A folding drone arm is held up by two hooks behind a small cross bar. The bar hangs on an upright, sprung pin, and pressing the pin by thumb lowers the bar and frees the arm. Design the pin.

Datum is the bar's top face at rest, which is also the lower end of the pin's bush.
- Bar: 4 mm thick, tapped M3 through.
- Bush: 5 mm bore, 10 mm long, runs dry.
- Spring: stands on the bush's upper end, 7.5 mm outside, 6.1 mm inside, 12 mm high as fitted. It pushes up with 5 N, and 10 N when pressed.
- Travel: 3 mm down.

The hooks pull the bar sideways, 1 mm below the datum: 65 N from the arm's weight, 190 N in a hard landing. Dust and dew get in. The pin goes in from above. 800 a year.

The pin slides dry, in dust, under a side load, so it needs a hard, smooth surface that doesn't rust. I turn it from 420 stainless, harden and temper it, then grind the shank.

The shank is 4.94 mm in diameter, 0.06 mm under the bush's bore, and 22 mm long: 10 for the bush and 12 for the spring. Above it a head of 9 x 3 mm covers the spring and gives the thumb a face.

The foot is threaded M3 and 4 mm long, as deep as the bar is thick. Its last 0.9 mm under the shoulder is a relief of 2.3 mm diameter, which lets the shoulder seat squarely on the bar.

That relief is the weakest section. In a hard landing it bends under 190 N x 1 mm, and over 1.19 mm³ that makes 160 MPa, which hardened 420 carries easily.

CAD program (CadQuery, mm):

```python
"""Latch pin."""

import cadquery as cq

M3 = 3
HINGE_TOP = 32
LATCH_Z = 22
BAR_H = 4
PIN_D, PIN_PLAY, PIN_HEAD_D, PIN_HEAD_H = 5, 0.06, 9, 3
SPRING_L = 12
PIN_L = HINGE_TOP + SPRING_L - LATCH_Z
PIN_RELIEF_D, PIN_RELIEF_W = 2.3, 0.9
PIN_SHANK_R = (PIN_D - PIN_PLAY) / 2
PIN_TIP = [(M3 / 2 - 0.35, -BAR_H), (M3 / 2, 0.35 - BAR_H)]
PIN_RELIEF = [(M3 / 2, -PIN_RELIEF_W), (PIN_RELIEF_D / 2, -PIN_RELIEF_W), (PIN_RELIEF_D / 2, 0)]
PIN_SHANK = [(PIN_SHANK_R - 0.3, 0), (PIN_SHANK_R, 0.3), (PIN_SHANK_R, PIN_L), (PIN_HEAD_D / 2, PIN_L)]
PIN_TOP = PIN_L + PIN_HEAD_H
PIN_HEAD = [(PIN_HEAD_D / 2, PIN_TOP - 0.5), (PIN_HEAD_D / 2 - 0.5, PIN_TOP)]
profile = [(0, -BAR_H), *PIN_TIP, *PIN_RELIEF, *PIN_SHANK, *PIN_HEAD, (0, PIN_TOP)]

result = cq.Workplane("XZ").polyline(profile).close().revolve(360, (0, 0), (0, 1))
```
